Three of these sockets stand on the robot side of a tool changer: two carry welding current, 150 A, and the middle one is the earth. Each takes a pin at every tool change and passes the current to a bolted copper bar.

All heights are below the module's face.
- Pin: 8 mm; the longest reaches 15 mm down. A louvred contact band, 5 mm long and 0.6 mm thick, makes the contact and needs a seat.
- Insulator: 13 mm bore, the socket to end 2 mm down; a 19 mm pocket from 13 to 16 mm down, which the socket must fill. An O-ring 13 x 1.5 lies in a recess in the pocket's front, 16.5 mm wide and 1.15 mm deep.
- Retaining plate: 16 to 20 mm down, with a 16 mm hole.
- Copper bar: 8.4 mm hole, 3 mm thick, clamped by an M8 lock nut and a spring washer. The clamping force must not pass through the plastic, and the socket must be held while the nut turns.
- Number: 600 a year.

Brass C360 conducts well enough here and turns freely; gold plating keeps the contact surfaces clean over many matings. The whole piece is one turning.

The 12 mm body has an 8.2 mm bore, 16.5 mm below the face at its floor, so the longest pin stops 1.5 mm short. The band sits in a 9.2 mm groove. There the wall is thinnest, and still gives π × (6² - 4.6²) = 47 mm², or 3.2 A/mm².

An 18.9 mm collar, 3 mm thick, fills the insulator's pocket and squeezes the O-ring. Behind it a 15 mm neck passes the retaining plate and stands 0.1 mm proud of it. Nut and washer therefore clamp the bar on brass, not on plastic that would creep, and the ring of contact is about 120 mm².

The tail is an M8 stud, 16 mm long. A 4 mm hexagon socket in its end takes the key that holds the piece against the nut.

CAD program (FreeCAD, mm):

```python
"""Weld socket."""

import math

import FreeCAD as App
import Part
from FreeCAD import Vector

CONTACT_D = 12
WELD_PIN_D = 8
EARTH_PIN_H = 16
CONTACT_TOP = -2
CONTACT_SEAT, INSULATOR_BACK, RETAINER_BACK, CONTACT_COLLAR, CONTACT_FLOAT = -13, -16, -20, 18, 0.5  # the pins' collars float between insulator and retainer
CONTACT_NECK, LUG_Z, STUD_KEY = 15, RETAINER_BACK - 0.1, 4  # nut and conical washer clamp the copper bar on the socket's neck, not on the plastic
DRILL_POINT = 140


def tan(angle):
    return math.tan(math.radians(angle))


def section(points):
    """The half section of a round piece, as (radius, height)."""
    corners = [Vector(r, 0, z) for r, z in points]
    return Part.Face(Part.makePolygon(corners + corners[:1]))


def groove(r, floor, z, width):
    """A groove about height z, in a profile that runs upward; here the contact band's seat."""
    return [(r, z - width / 2), (floor, z - width / 2), (floor, z + width / 2), (r, z + width / 2)]


def hexagon(across, z):
    r = across / 2 / math.cos(math.radians(30))
    corners = [Vector(r * math.cos(math.radians(a)), r * math.sin(math.radians(a)), z) for a in range(0, 360, 60)]
    return Part.Face(Part.makePolygon(corners + corners[:1]))


COLLAR_POCKET = CONTACT_COLLAR + 2 * CONTACT_FLOAT
STUD_END = LUG_Z - 16
SOCKET_D, SOCKET_L, BAND_Z, BAND_L, BAND_T = WELD_PIN_D + 0.2, EARTH_PIN_H + 0.5, CONTACT_TOP - 4.5, 5, 0.6


def stud_profile(collar):
    """Stud, neck, collar and body of a contact."""
    return [(0, STUD_END), (3.2, STUD_END), (4, STUD_END + 0.8), (4, LUG_Z), (CONTACT_NECK / 2, LUG_Z), (CONTACT_NECK / 2, INSULATOR_BACK), (collar / 2, INSULATOR_BACK), (collar / 2, CONTACT_SEAT),
            (CONTACT_D / 2, CONTACT_SEAT), (CONTACT_D / 2, CONTACT_TOP - 0.4), (CONTACT_D / 2 - 0.4, CONTACT_TOP)]


def key_socket():
    r, depth = (STUD_KEY + 0.1) / 2, STUD_KEY + 1
    top = STUD_END + depth
    return section([(0, STUD_END), (r, STUD_END), (r, top), (0, top + r / tan(DRILL_POINT / 2))]).revolve(Vector(0, 0, 0), Vector(0, 0, 1), 360)


def weld_socket_profile():
    """Its collar fills the insulator's pocket: only the pins float."""
    r = SOCKET_D / 2
    return stud_profile(COLLAR_POCKET - 0.1) + [(r + 0.7, CONTACT_TOP), (r, CONTACT_TOP - 0.7), *groove(r, WELD_PIN_D / 2 + BAND_T, BAND_Z, BAND_L)[::-1], (r, -SOCKET_L), (0, -SOCKET_L)]


profile = weld_socket_profile()

contact = section(profile).revolve(Vector(0, 0, 0), Vector(0, 0, 1), 360)
contact = contact.cut(key_socket())
contact = contact.cut(hexagon(STUD_KEY, STUD_END).extrude(Vector(0, 0, STUD_KEY - 0.5)))

result = contact.removeSplitter()
Part.show(result)
```
